Foot fitting for a drone's landing gear: it joins a leg to a skid.

The datum is where their axes cross. The skid is a 10 mm tube that runs straight through and is pushed in lengthwise at assembly. The leg is an 18 mm tube with a 2 mm wall. It comes from above, leaning along the skid 8.5° off square, and ends 13 mm from the skid's axis. The leg's joint is permanent, and both must keep their place while the gear is being aligned.

At rest the ground is 15 mm below the skid's axis, as foam sleeves elsewhere on the skid hold it up. In a hard landing the foam gives way and the fitting itself may strike the ground, with 650 N upward into the leg. Mud and rain are normal. We need 240 a year.

Two round sockets meet at an odd angle, which would waste much metal if milled from a block. At 240 a year, investment casting in A356 suits it. It is cast solid, and both bores are drilled afterwards, so they are true whatever the casting does. In the leg's bore the drill stops short and an end mill cuts the flat floor, as the drill's point would reach about 5.5 mm deeper toward the skid.

The skid's barrel is 16 mm across and 40 mm long, bored 10.1 mm. Its underside stays 7 mm off the ground at rest. The leg's branch is 24 mm across and reaches 32 mm up, with a bore of 18.2 mm that leaves 0.1 mm for glue all round and is 19 mm deep. A cone blends the branch into the barrel.

The leg stands on the bore's floor, so the glue doesn't carry the landing: 650 N on 100 mm² of tube end is 6.5 MPa. Between that floor and the skid at least 6 mm of metal remains. An M3 set screw in each socket keeps the tubes in place.

The part in CadQuery (millimetres):

```python
"""Tee."""

import math
import cadquery as cq

glue_gap = 0.1
pillar_x = 85
plate_top, plate_thick = 336, 2
plate_under = plate_top - plate_thick
leg_d = 18
leg_y = 104
leg_drop = 12
leg_bend_radius = 275
leg_first, leg_slope, leg_toe_in, leg_foot_x = 38, 22, 4, 108
skid_y = 325
skid_d = 10
sleeve_d = 30
tee_length, tee_barrel, tee_high, tee_d, tee_floor, tee_screw_x, tee_screw_high = 40, 16, 32, 24, 13, 15.5, 23


def polar(radius, angle):
    return radius * math.cos(math.radians(angle)), radius * math.sin(math.radians(angle))


def half_section(points):
    """The (radius, z) outline of a round piece, to be revolved about Z."""
    return cq.Workplane("XZ").polyline(points).close()


leg_top = cq.Vector(pillar_x, leg_y, plate_under - leg_drop)
leg_foot = cq.Vector(leg_foot_x, skid_y, sleeve_d / 2)
leg_heading = cq.Vector(*polar(polar(1, leg_slope)[0], 90 + leg_toe_in), -polar(1, leg_slope)[1])
leg_ahead = (leg_foot - leg_top).dot(leg_heading)
leg_aside = leg_foot - leg_top - leg_heading * leg_ahead
leg_tangent = math.sqrt((leg_ahead - leg_first) ** 2 + (leg_bend_radius - leg_aside.Length) ** 2 - leg_bend_radius ** 2)
leg_bend = math.degrees(math.atan2(leg_ahead - leg_first, leg_bend_radius - leg_aside.Length) - math.atan2(leg_tangent, leg_bend_radius))
leg_landing = leg_heading * polar(1, leg_bend)[0] + leg_aside.normalized() * polar(1, leg_bend)[1]
tee_lean = math.degrees(math.asin(leg_landing.x))


def lean(piece):
    """Tilt an upright piece to the line of the branch."""
    return piece.rotate((0, 0, 0), (0, 1, 0), -tee_lean)


def tee_casting():
    """The skid runs along X; the branch leans toward the aircraft's middle."""
    branch = half_section([(0, 0), (tee_barrel / 2 - 2, 0), (tee_d / 2, tee_floor - 2), (tee_d / 2, tee_high - 1), (tee_d / 2 - 1, tee_high), (0, tee_high)]).revolve(360, (0, 0), (0, 1))
    barrel = cq.Workplane("YZ").circle(tee_barrel / 2).extrude(tee_length / 2, both=True).faces("<X or >X").edges().chamfer(1)
    return barrel.union(lean(branch))


skid_bore = cq.Workplane("YZ").circle(skid_d / 2 + 0.05).extrude(tee_length / 2, both=True)
leg_bore = cq.Workplane("XY", origin=(0, 0, tee_floor)).circle(leg_d / 2 + glue_gap).extrude(tee_high)
skid_screw = cq.Workplane("XY", origin=(tee_screw_x, 0, tee_barrel / 2)).circle(1.5).extrude(-4.5)
leg_screw = cq.Workplane("YZ", origin=(-tee_d / 2, 0, tee_screw_high)).circle(1.5).extrude(4.5)

result = (
    tee_casting()
    .cut(skid_bore)
    .cut(lean(leg_bore))
    .cut(skid_screw)
    .cut(lean(leg_screw))
)
```
